If the control fails, something solid must end the turning of a robot's upper frame on its base. This part hangs from the frame and strikes a lug on the base. Heights are from the base's mounting face.

- Socket in the frame: 45 mm bore, 300 mm from the turning axis, mouth at 340, 60 deep. Its 20 mm roof has a 13.5 mm hole on the bore's axis, open from above.
- Lug on the base: top at 245, 48 mm wide along the travel, centred on the same 300 mm radius, opposite the socket at zero.
- Free travel: at least 170° each way.
- Under its path the base reaches up to 183, and its ribs up to 192.
- Load: the drive's peak of 11 kNm, which is 37 kN at the lug. A full-speed crash may ruin the part, so it must be replaceable; the frame may be lifted off for that.
- 1,000 a year.

Travel caps the diameter. At 170° the centres of part and lug are 300 × sin 10° = 52 mm apart across the lug; less its half width of 24, that allows a radius of 28. I take 50 mm across, which touches at 170.6°.

The tip ends at 208, so it overlaps the lug by 37 mm and clears the ribs by 16. The shank is 44.96 mm for a sliding fit, and the 2.5 mm shoulder seats on the socket's mouth. At 59 mm long it stops short of the roof, so an M12 screw from above pulls the shoulder tight. The thread is 22 deep.

The push acts about 113 mm below the shoulder: 37 kN × 113 mm = 4.2 kNm, or 470 MPa in the shank. That is too much for mild steel, so I turn it from 42CrMo4 bar, which must be bought quenched and tempered. A harder crash bends it. The 25 mm of room below it is less than the length of its shank, so it is changed with the frame lifted off.

The part in CadQuery (millimetres):

```python
"""Stop pin, upright as it hangs. z = 0 is its shoulder, 340 above the base's mounting face."""

import cadquery as cq

LEAD_IN = 0.8
PLAY = 0.04  # of a pilot in its bore, off the shaft
PITCH = {12: 1.75}
TAP_DRILL = {12: 10.2}
STOP_D = 50
STOP_TIP = 208
STOP_SEAT = 340
STOP_SHANK = 45
STOP_SOCKET = 60

head = (
    cq.Workplane("XY", origin=(0, 0, STOP_TIP - STOP_SEAT))
    .circle(STOP_D / 2)
    .extrude(STOP_SEAT - STOP_TIP)
    .edges("%CIRCLE")
    .chamfer(LEAD_IN)
)
shank = (
    cq.Workplane("XY")
    .circle((STOP_SHANK - PLAY) / 2)
    .extrude(STOP_SOCKET - 1)
    .faces(">Z")
    .edges()
    .chamfer(LEAD_IN)
)

# retaining screw
size, depth = 12, 22
core = TAP_DRILL[size] / 2
end = depth + 2 * PITCH[size]
STOP_PIN_HOLE = (
    cq.Workplane("XZ", origin=(0, 0, STOP_SOCKET - 1))
    .polyline([
        (0, 1),
        (size / 2, 1),
        (size / 2, -depth),
        (core, -depth),
        (core, -end),
        (0, -end - 0.6 * core),
    ])
    .close()
    .revolve(360, (0, 0, 0), (0, 1, 0))
)

result = head.union(shank).cut(STOP_PIN_HOLE)
```
